Carries the rubber roller that feeds a disc into a CD drive, and swings it clear for play.

- Datum: the pivot axis and the middle of the arm's width. "Front" is towards the slot, "down" towards the disc.
- Pivot: 2 mm rod. Neighbours on the rod leave 117.9 mm between them.
- Roller: axis 13.9 mm in front, 2.2 mm down. Between its supports it takes up 115.6 mm; it turns in two bushes with 4.4 mm shanks.
- Gear stud: left side only, 7.8 mm in front, 2.2 mm down; 1.5 mm tip, riveted.
- Spring: hooks on 37.5 mm left, 3.4 mm behind, 10.5 mm up, and pulls forwards with 3.5 to 5 N.
- Cam: pushes down 59.0 to 60.8 mm left, from 6.4 mm behind, starting 4.3 mm up, with about 7 N; swing 25°.
- Ceiling: 8.5 mm up, or 13 mm in a window round the spring. Over the arm, these hang lower: a switch to 6.5 mm up, 53.4 to 57.4 mm left, from 3.9 mm in front to 1.1 mm behind; a lug that travels with the cam, 4.8 mm up, 53.5 to 59.0 mm left, coming forwards to 2.0 mm behind; a rib to 6.8 mm up, from 32.5 mm left to 52.5 mm right, 0 to 1.5 mm behind; and two screw heads, 3.6 mm across, to 7.2 mm up, 4.5 mm in front, 44.5 mm left and 39.5 mm right.
- 500,000 a year; unsealed car interior.

One bent sheet can hold both roller ends in line, so I make the arm in a progressive die from 0.8 mm galvanised steel. The back lies 4.3 mm above the pivot, level with the cam's start. Two sides are bent down from it, 117.6 mm over their outer faces. That leaves 0.3 mm on the rod and 116 mm inside for the roller.

All holes are pierced in the flat: 2.1 mm for the rod, 4.45 mm for the bushes and 1.55 mm for the stud.

The spring's hook is a tongue bent up the other way, with a 1.2 mm hole. With a disc in the nip the spring pulls about 3.7 N, so the roller presses with 3.7 × 10.5 / 14.1 = 2.8 N.

The cam's finger stays flat with the back, 1.6 mm wide, and stands 2 mm out past the left side. Inwards it widens to 3.9 mm where it joins the back. There the 7 N acts 4.5 mm away, and the stress is 7 × 4.5 / 0.42 = 75 MPa, well within mild steel.

The part in OpenSCAD (millimetres):

```openscad
// Roller arm.

$fn = 96;

eps = 0.01;

SHEET_T = 0.8;
SPINDLE_X = 2.5;
PIN_HOLE = 1.5;

function polar(r, angle, at = [0, 0]) = at + r * [cos(angle), sin(angle)];

ARM_X = 58.8;
ARM_BACK = 4.3;
ROLLER_DIP = 9;
WHEEL_MODULE = 0.5;
WHEEL_Z = 21;
ROLLER_IDLER_Z = 11;
ROLLER_GEAR_Z = 13;
IDLER_SHIFT = 0.25;
IDLER_DIP = 7;
WHEEL_STAGE = WHEEL_MODULE * ((ROLLER_IDLER_Z + WHEEL_Z) / 2 + IDLER_SHIFT);
ROLLER_STAGE = WHEEL_MODULE * ((ROLLER_IDLER_Z + ROLLER_GEAR_Z) / 2 + IDLER_SHIFT);
// [y, z] from the arm's pivot
ROLLER_IDLER = polar(WHEEL_STAGE, 180 + ROLLER_DIP + IDLER_DIP);
ROLLER = polar(ROLLER_STAGE, 180 + ROLLER_DIP - asin(WHEEL_STAGE / ROLLER_STAGE * sin(IDLER_DIP)), ROLLER_IDLER);
BUSH_D = 4.4;
SHAFT_D = 2;
SLIDER_X = -58.3;
ROLLER_PEG = [-35, -46.5];

function arc(r, from, to, at = [0, 0]) =
    let (n = max(1, ceil($fn * abs(to - from) / 360)))
    [for (i = [0:n]) polar(r, from + (to - from) * i / n, at)];

// The corner p between a and b, rounded to radius r.
function corner(a, p, b, r) =
    let (
        u = (p - a) / norm(p - a),
        v = (b - p) / norm(b - p),
        turn = atan2(cross(u, v), u * v),
        s = sign(turn),
        centre = p - u * r * tan(abs(turn) / 2) + s * r * [-u[1], u[0]],
        start = atan2(u[1], u[0]) - s * 90
    )
    arc(r, start, start + turn, centre);

// An outline through points [x, y, radius].
module outline(points) {
    n = len(points);
    xy = [for (p = points) [p[0], p[1]]];
    polygon([
        for (i = [0:n - 1])
            each points[i][2] > 0
                ? corner(xy[(i + n - 1) % n], xy[i], xy[(i + 1) % n], points[i][2])
                : [xy[i]]
    ]);
}

BEND_R = 2 * SHEET_T; // outer radius of a bend

// A right-angle bend about the z axis, from the y axis (up=-1: from -y) to the x axis.
// Its ends reach eps into the sheets that it joins.
module bend(length, up = 1) {
    linear_extrude(length)
        polygon(concat(
            [[-eps, up * BEND_R]],
            arc(BEND_R, up * 90, 0),
            [[BEND_R, -up * eps], [SHEET_T, -up * eps]],
            arc(SHEET_T, 0, up * 90),
            [[-eps, up * SHEET_T]]
        ));
}

ARM_FRONT = -5.5;
ARM_REAR = 1.2;
EAR_REAR = 2.7;
// the spring's hook and the cam's finger lie behind the pivot
HOOK_X = ROLLER_PEG[0] - SPINDLE_X;
HOOK_Y = 3.4;
HOOK_Z = 10.5;
CAM_FINGER = [6.4, 8];
SIDE_X = ARM_X - BEND_R;
SIDE_TOP = ARM_BACK - BEND_R;
HOOK_FOOT = ARM_BACK - SHEET_T + BEND_R;

ROLLER_ARM = [
    [SIDE_X, ARM_FRONT, 0], [SIDE_X, EAR_REAR, 0], [53, EAR_REAR, 1], [50, ARM_REAR, 1],
    [HOOK_X + 2.5, ARM_REAR, 0.4], [HOOK_X + 2.5, HOOK_Y - BEND_R, 0],
    [HOOK_X - 2.5, HOOK_Y - BEND_R, 0], [HOOK_X - 2.5, ARM_REAR, 0.4],
    [-44, ARM_REAR, 2], [-53, CAM_FINGER[1], 2],
    [SLIDER_X - SPINDLE_X, CAM_FINGER[1], 0.4], [SLIDER_X - SPINDLE_X, CAM_FINGER[0], 0.4],
    [-ARM_X, CAM_FINGER[0], 0.5], [-55.4, EAR_REAR + 1.4, 0.5], [-55.4, EAR_REAR, 0.5],
    [-SIDE_X, EAR_REAR, 0], [-SIDE_X, ARM_FRONT, 0],
];
ARM_SIDE = [
    [EAR_REAR, SIDE_TOP, 0], [EAR_REAR, -2.6, 2],
    [ROLLER[0] + 2, ROLLER[1] - 3.1, 3], [ROLLER[0] - 3.5, ROLLER[1] - 3.1, 3],
    [ROLLER[0] - 3.5, ROLLER[1] + 3.8, 3], [ARM_FRONT, ROLLER[1] + 3.8, 0.5],
    [ARM_FRONT, SIDE_TOP, 0],
];
HOOK = [
    [HOOK_X - 2.5, HOOK_FOOT, 0], [HOOK_X + 2.5, HOOK_FOOT, 0],
    [HOOK_X + 2.5, HOOK_Z + 1.7, 1], [HOOK_X - 2.5, HOOK_Z + 1.7, 1],
];

module plate() {
    translate([0, 0, ARM_BACK - SHEET_T])
        linear_extrude(SHEET_T)
            outline(ROLLER_ARM);
}

// side with the shaft's and the roller bush's holes
module side_holes() {
    translate([ARM_X - 2, 0, 0])
        rotate([90, 0, 90]) {
            cylinder(d = SHAFT_D + 0.1, h = 3);
            translate(ROLLER)
                cylinder(d = BUSH_D + 0.05, h = 3);
        }
}

module side() {
    difference() {
        translate([ARM_X - SHEET_T, 0, 0])
            rotate([90, 0, 90])
                linear_extrude(SHEET_T)
                    outline(ARM_SIDE);
        side_holes();
    }
    translate([SIDE_X, EAR_REAR, SIDE_TOP])
        rotate([90, 0, 0])
            bend(EAR_REAR - ARM_FRONT);
}

// the idler's pin sits in one side only
module idler_hole() {
    translate([-ARM_X - 1, 0, 0])
        rotate([90, 0, 90])
            translate(ROLLER_IDLER)
                cylinder(d = PIN_HOLE + 0.05, h = 3);
}

module hook_hole() {
    translate([HOOK_X, HOOK_Y + 1, HOOK_Z])
        rotate([90, 0, 0])
            cylinder(d = 1.2, h = 3);
}

module hook() {
    difference() {
        translate([0, HOOK_Y, 0])
            rotate([90, 0, 0])
                linear_extrude(SHEET_T)
                    outline(HOOK);
        hook_hole();
    }
    translate([HOOK_X - 2.5, HOOK_Y - BEND_R, HOOK_FOOT])
        rotate([90, 0, 90])
            bend(5, up = -1);
}

module arm() {
    union() {
        plate();
        side();
        difference() {
            mirror([1, 0, 0])
                side();
            idler_hole();
        }
        hook();
    }
}

arm();
```
